- Moving half of the end stop on a robot's first axis. It hangs under the turning aluminium turret and strikes a fixed block at either end of the travel.
- Datum: the turret's underside. The socket there is reamed to 22 mm, 51 mm deep, its centre 167 mm from the axis. An M5 set screw enters it from the side, 42 mm above the datum.
- The block's top is 26 mm below the datum, its base 59. Its buffers are centred 39 mm below, and the stop is 54 mm across them.
- The axis must turn 165° each way.
- At the drive's peak torque the buffer pushes back with 9.3 kN: no lasting bend allowed.
- In an overrun at full speed 550 J must be absorbed without breaking turret or block. The part may be spoilt, and a fitter then replaces it from outside.
- 600 a year, plus spares.

Two loads pull against each other: the pin must stay straight at 9.3 kN and bend in an overrun. Soft S355 suits both, so it is turned from bar, blackened and never hardened.

The 22 mm shank reaches 50 mm into the socket and continues 24 mm below it as the neck. At 9.3 kN, 39 mm down, the stress is 363,000 / 1,045 = 347 MPa, right at the yield of 345 that S355 guarantees in bar this thick. There is nothing in hand, so a test must show that no bend remains.

In an overrun the neck gives way at 345 × 22³ / 6 = 610 N m. Taking 550 J needs up to 0.9 rad, or 52°, without counting the buffer or the steel's hardening. The tip, 49 mm long, then still hangs 30 mm down, below the block's top. This has to be tested.

The head is 26 mm thick, so the bend stays in the neck. With that diameter the axis stops at 166°. A groove 18 mm in diameter and 6 wide takes the set screw deep in the socket, away from the bend.

CAD program (CadQuery, mm):

```python
"""Stop dog. z = 0 is the turret's underside and z runs downward: the shank in the socket lies at negative z."""

import cadquery as cq

SLIP = 0.04
DOG_SHANK, DOG_GROOVE = (22, 50), (18, 6, -45)  # diameter and length in the turret; diameter, width and z of the set screw's groove
HEAD = (26, 24, 49)  # diameter, where it begins and where it ends
EDGE = 0.8  # chamfer on every outer corner

head_d, head_start, head_end = HEAD
shank = (
    cq.Workplane("XY", origin=(0, 0, -DOG_SHANK[1]))
    .circle((DOG_SHANK[0] - SLIP) / 2)
    .extrude(DOG_SHANK[1] + head_start)
    .faces("<Z")
    .edges()
    .chamfer(EDGE)
)
head = (
    cq.Workplane("XY", origin=(0, 0, head_start))
    .circle(head_d / 2)
    .extrude(head_end - head_start)
    .edges("%CIRCLE")
    .chamfer(EDGE)
)

d, width, z = DOG_GROOVE
groove = cq.Workplane("XY", origin=(0, 0, z)).circle(DOG_SHANK[0] / 2).circle(d / 2).extrude(width)

result = shank.union(head).cut(groove)
```
